The robot's upper body stands on three of these feet and must lift off for service. That makes 3,000 a year.

Below each foot is a fixed round socket, 24 mm in outside diameter. Its bore is 14 mm in diameter and 17 mm deep, with a countersunk mouth. Take the socket's top face as datum. An M6 set screw enters from the side, 8 mm below it. Above, the underside of the body's floor plate lies 22 mm over the datum. The plate is 3 mm thick, with a reamed 10 mm hole on the same axis, and can be reached from above. Socket and foot may be up to 0.25 mm out of line.

One foot sees up to 330 N downward. A hand leaning on the body's edge can pull another upward with 90 N. A scanner looks out past the feet, so keep them no wider than the socket. The robot is used indoors.

Everything here lies on one axis, so the foot is turned from bright bar in free-cutting steel and blackened. The bar's 24 mm matches the socket and needs no turning down. At 330 N its stress is below 2 MPa.

A spigot 13.2 mm in diameter and 16 mm long enters the bore. Its 0.4 mm of play all round covers the 0.25 mm of misalignment, and a 2 mm chamfer finds the mouth as the body comes down. The shoulder carries the weight, since the spigot ends 1 mm above the bore's floor.

A groove 6.4 mm wide and 10.4 mm in diameter is centred 8 mm below the shoulder. The M6 set screw enters it, so an upward pull meets metal and not just friction.

On top, a 9.95 mm pilot centres the foot in the plate. It is 2.5 mm high, less than the plate's 3 mm, so a flanged M6 x 12 screw (ISO 7380-2) clamps the plate firmly on the upper shoulder. Its 13.6 mm flange is needed, since the 10 mm head of a plain M6 cap screw would sink into the plate's hole and hold nothing.

CAD program (build123d, mm):

```python
"""Body foot. z = 0 is the shoulder that stands on the support."""

import math
from build123d import *

FLOOR_Z = 200
PLATE_T = 3
SUPPORT_D = 24
SUPPORT_H = 30
SPIGOT = (13.2, 16)
SPIGOT_GROOVE = (10.4, 6.4)
FOOT_SCREW_DROP = 8
PILOT_D, PILOT_FIT, PILOT_H = 10, 0.05, 2.5  # supports and feet stand in reamed holes, so a pair is 0.25 out of line at most, against 0.4 of play
DECK_Z = 145
PITCH = {3: 0.5, 4: 0.7, 5: 0.8, 6: 1.0}
SUPPORT_THREAD = 13.5
DECK_TOP = DECK_Z + PLATE_T
SUPPORT_TOP = DECK_TOP + SUPPORT_H


def tan(degrees):
    return math.tan(math.radians(degrees))


def level(z):
    return Plane.XY.offset(z)


def bore(plane, depth, *patterns):
    """Holes into the part being built, from the plane against its normal. A pattern is (diameter, places); a thread has its major diameter."""
    for diameter, places in patterns:
        for place in places:
            add(Solid.make_cylinder(diameter / 2, depth, Plane(plane.from_local_coords(tuple(place)), z_dir=-plane.z_dir)), mode=Mode.SUBTRACT)


def drilled(plane, diameter, depth, places):
    """Blind holes that end in the drill's point."""
    for place in places:
        start = Plane(plane.from_local_coords(tuple(place)), z_dir=-plane.z_dir)
        add(Solid.make_cylinder(diameter / 2, depth, start), mode=Mode.SUBTRACT)
        add(Solid.make_cone(diameter / 2, 0, diameter / 2 * tan(31), start.offset(depth)), mode=Mode.SUBTRACT)


def tapped(plane, size, depth, places):
    """Blind threads, with the core hole that runs on under them."""
    pitch = PITCH[size]
    drilled(plane, size - pitch, depth + 2 * pitch, places)
    bore(plane, depth, (size, places))


def turned(profile):
    """A round solid about z from its half section (radius, z)."""
    with BuildPart() as piece:
        with BuildSketch(Plane.XZ):
            Polygon(*profile, align=None)
        revolve(axis=Axis.Z)
    return piece.part


PILOT_R = (PILOT_D - PILOT_FIT) / 2

r, spigot, groove, top = SUPPORT_D / 2, SPIGOT[0] / 2, SPIGOT_GROOVE[0] / 2, FLOOR_Z - SUPPORT_TOP
low, high = (s * SPIGOT_GROOVE[1] / 2 - FOOT_SCREW_DROP for s in (-1, 1))
outline = turned([(0, -SPIGOT[1]), (spigot - 2, -SPIGOT[1]), (spigot, 2 - SPIGOT[1]), (spigot, low), (groove, low), (groove, high), (spigot, high), (spigot, 0),
                  (r - 0.5, 0), (r, 0.5), (r, top - 0.5), (r - 0.5, top),
                  (PILOT_R, top), (PILOT_R, top + PILOT_H - 0.4), (PILOT_R - 0.4, top + PILOT_H), (0, top + PILOT_H)])
with BuildPart() as foot:
    add(outline)
    tapped(level(top + PILOT_H), 6, SUPPORT_THREAD, [(0, 0)])

result = foot.part
```
